- Locks the hand-turned wrist of a prosthetic arm in 20-degree steps. Ten a year.
- Datum: the sliding face between fixed ring and turning flange, z = 0, with z toward the hand. The bolt moves along z, 16.3 mm from the wrist's axis.
- Fixed ring: a blind hole of 4.1 mm from z = 0 to -14.
- Turning flange: 2.5 mm thick, with eighteen 4.1 mm holes.
- A 3.8 mm coil spring on the hole's floor pushes the bolt with 1.8 N. It needs 6.5 mm of length when locked.
- A hand knob with an M2 thread enters from the side at z = -4 and draws the bolt back by 2.5 mm. Its 3 mm stem runs in a slot through the fixed ring's side, from z = -2.5 to -8, whose ends stop the bolt both ways.
- Load: 2.7 N m of twist at the wrist.
- Indoors, near skin and sweat.

The twist becomes 2,700 / 16.3 = 166 N across the bolt. A 4 mm pin slides in the 4.1 mm holes and sees 166 / 12.6 = 13 MPa in shear.

It reaches 2 mm into the flange. That stays 0.5 mm inside the far face, and the 2.5 mm pull leaves 0.5 mm of clearance when unlocked. A 0.5 mm chamfer helps it find the next hole. The remaining 1.5 mm of full diameter bears with 166 / (4 x 1.5) = 28 MPa.

The other end stops at z = -7.5, which leaves the spring its 6.5 mm and gives the bolt 7.5 mm of guidance. The M2 cross thread lies 4 mm below the shear plane, so it doesn't weaken it. The bolt is turned from 303 stainless, which resists occasional sweat and needs no coating.

The model, in CadQuery:

```python
"""Lock bolt."""

import cadquery as cq

EDGE = 0.3  # lead-in chamfers
LOCK_D = 4
LOCK_Z = (-7.5, 2)
KNOB_Z = -4
KNOB_THREAD = (2, 3.6)

bolt = (
    cq.Workplane("XY", origin=(0, 0, LOCK_Z[0]))
    .circle(LOCK_D / 2)
    .extrude(LOCK_Z[1] - LOCK_Z[0])
    .faces("<Z")
    .chamfer(EDGE)
    .faces(">Z")
    .chamfer(0.5)
)

bolt_hole = (
    cq.Workplane("YZ", origin=(0, 0, KNOB_Z))
    .circle(KNOB_THREAD[0] / 2)
    .extrude(LOCK_D, both=True)
)

result = bolt.cut(bolt_hole)
```
